- Pivot between the thumb lever of a prosthetic hand and a steel link. The lever carries two.
- Datum: the lever's upper face.
- Lever: aluminium, 4 mm thick. The pin must sit fast in it, and nothing may stand out below.
- Link: 2 mm thick with a 4 mm hole. Its underside runs 2.15 mm above the datum, and it swings up to 45° at each grip.
- The link is held on by an E-clip, DIN 6799 size 3.2, and must come off for service.
- A pulley turns 6.3 mm above the datum.
- Worst load: 840 N sideways from the link, when the shut fingertips are snatched.
- Greased, under a glove.
- 600 a year.

The link pushes on a short cantilever, so bending sets the diameters. From the middle of the link to the lever's face is 3.15 mm, and 840 N gives 2,650 N mm there. A 4 mm shank would see about 420 MPa, far above the yield of 303. The 6 mm shank sees 125 MPa. Above the collar the journal can be 4 mm to suit the link: the lever arm there is only 1.15 mm, and the stress about 158 MPa.

The collar is 8 mm across and 2 mm high. It sets the link's height with 0.15 mm of play, and rests on the aluminium around the hole.

The shank is 4 mm long, flush with the lever's far side, and 0.02 mm oversize for a press fit. The clip's groove starts at 4.3 mm and the pin ends at 5.85 mm, which clears the pulley by 0.45 mm. It is all turned about one axis.

CAD program (build123d, mm):

```python
"""Thumb pin."""

from build123d import *

CLIP_GROOVE_D = 3.2
CLIP_GROOVE_WIDTH = 0.65
RUNNING = 0.04
END_PLAY = 0.15
LEAD_IN = 0.3
PRESS_PIN = 0.02
LINK_T = 2
PIN_D, PIN_SHOULDER, PIN_COLLAR, PIN_END = 4, 1, 2, 0.9
THUMB_PIN_SHANK_D = 6  # it bears the 840 N of a pull of 150 N on the locked fingertips
CRANK_T = 5
CRANK_PIN_D = 5
CRANK_PIN_SHANK = 14
BLADE_T = 4
CLIP_GROOVE_AT = PIN_COLLAR + LINK_T + 2 * END_PLAY
PIN_LENGTH = CLIP_GROOVE_AT + CLIP_GROOVE_WIDTH + PIN_END
LOW = (Align.CENTER, Align.CENTER, Align.MIN)
HIGH = (Align.CENTER, Align.CENTER, Align.MAX)
PINS = {"thumb": (THUMB_PIN_SHANK_D, BLADE_T, BLADE_T), "crank": (CRANK_PIN_D, CRANK_PIN_SHANK, CRANK_T)}
name = "thumb"

seat, shank, _ = PINS[name]
with BuildPart() as pin:
    Cylinder((seat + PRESS_PIN) / 2, shank, align=HIGH)
    Cylinder(seat / 2 + PIN_SHOULDER, PIN_COLLAR, align=LOW)
    Cylinder((PIN_D - RUNNING) / 2, PIN_LENGTH, align=LOW)
    rounds = pin.edges().filter_by(GeomType.CIRCLE).sort_by(Axis.Z)
    chamfer([rounds[0], rounds[-1]], LEAD_IN)
    with BuildSketch(Plane.XZ):
        with Locations((CLIP_GROOVE_D / 2, CLIP_GROOVE_AT)):
            Rectangle(PIN_D, CLIP_GROOVE_WIDTH, align=Align.MIN)
    revolve(axis=Axis.Z, mode=Mode.SUBTRACT)

result = pin.part
```
